Three members of a quadcopter's cage meet at this joint, whose datum is the point where their centre lines cross. A 3 mm side rod arrives from one side and stops 2.5 mm short; a 0.8 mm aluminium sheet, curved to a 143 mm radius and continuing the rod's line, starts 8.3 mm beyond on the other side, with a notch 4.2 mm long and 1.3 mm high in its end at the rod's height and its lower edge 2.5 mm below; and a 3 mm spoke comes square from inside, ending 2.5 mm outside. Both left-hand and right-hand joints occur, eight in all or forty a year, and a bump can push inward with about 20 N.

One shape serves both hands because it is symmetrical above and below the rod's line: turned over, it fits the other end of a corner. It is printed in PA12, which forms the curved jaw and two crossing sockets together.

The jaw is 3.6 mm thick with a 1.1 mm slot, room for the 0.8 mm sheet and glue, and grips about 6.7 mm of it. A key 1 mm high across the slot enters the sheet's notch and sets its height while the glue cures. The slot's mouth is flared.

The rod's socket is 8.5 mm deep. The spoke's bore runs right through from the outer face, so the spoke can be pushed in from outside after the corner is in place. It has 10.5 mm of glued length, or 99 mm², so 20 N gives 0.2 MPa. Both bores are 3.2 mm with lead-ins. A 3 mm peg stands 2 mm proud above and below.

The model, in CadQuery:

```python
"""Lower connector."""

import math
import cadquery as cq

LEAD_IN = 0.3
GUARD_R = 143  # mid-wall radius about each motor
GUARD_T = 0.8
GUARD_L = 208
GUARD_ANGLE = math.degrees(GUARD_L / GUARD_R)
ROD_BORE = 3.2
SLEEVE_D = 5
ROD_STOP, SLEEVE_L = 2.5, 11
JAW_ANGLE, JAW_W, JAW_SLOT = 6, 3.6, GUARD_T + 0.3
JAW_KEY = (4, 1)
PEG_D, PEG_L = 3, 9
SPOKE_SLEEVE_L = 8
SPOKE_SLEEVE_D = 4.8


def band(radius, width, start, end, centre=(0, 0, 0)):
    """A strip of that width along an arc."""

    def at(r, angle):
        a = math.radians(angle)
        return r * math.cos(a), r * math.sin(a)

    inner, outer, middle = radius - width / 2, radius + width / 2, (start + end) / 2
    return (
        cq.Workplane("XY", origin=centre)
        .moveTo(*at(inner, start))
        .threePointArc(at(inner, middle), at(inner, end))
        .lineTo(*at(outer, end))
        .threePointArc(at(outer, middle), at(outer, start))
        .close()
    )


centre, end = (0, -GUARD_R, 0), 45 + GUARD_ANGLE / 2

jaw = band(GUARD_R, JAW_W, 90 - JAW_ANGLE, 90, centre).extrude(SLEEVE_D / 2, both=True)
slot = band(GUARD_R, JAW_SLOT, 90 - 2 * JAW_ANGLE, end, centre).extrude(SLEEVE_D, both=True)
key = band(GUARD_R, JAW_W - 1, end - math.degrees(JAW_KEY[0] / GUARD_R), 90, centre).extrude(JAW_KEY[1] / 2, both=True)
lead_in = (
    cq.Workplane("XY", origin=centre)
    .transformed(rotate=(0, 0, 90 - JAW_ANGLE))
    .center(GUARD_R, 0)
    .polygon(4, JAW_SLOT + 2 * LEAD_IN)
    .extrude(SLEEVE_D, both=True)
)

sleeve = cq.Workplane("YZ", origin=(ROD_STOP, 0, 0)).circle(SLEEVE_D / 2).extrude(-SLEEVE_L - ROD_STOP)
block = cq.Workplane("XY").box(SLEEVE_D + 1, SLEEVE_D, SLEEVE_D)
peg = cq.Workplane("XY").cylinder(PEG_L, PEG_D / 2)
spoke_sleeve = cq.Workplane("XZ").circle(SPOKE_SLEEVE_D / 2).extrude(SPOKE_SLEEVE_L)

piece = (
    jaw.cut(slot)
    .union(key)
    .cut(lead_in)
    .union(sleeve)
    .union(block)
    .union(peg)
    .union(spoke_sleeve)
)

result = (
    piece
    .copyWorkplane(cq.Workplane("ZX", origin=(0, SLEEVE_D / 2, 0)))
    .cskHole(ROD_BORE, ROD_BORE + 2 * LEAD_IN, 90, depth=2 * SPOKE_SLEEVE_L)
    .copyWorkplane(cq.Workplane("ZY", origin=(-SLEEVE_L, 0, 0)))
    .cskHole(ROD_BORE, ROD_BORE + 2 * LEAD_IN, 90, depth=SLEEVE_L - ROD_STOP + 0.1)
)
```
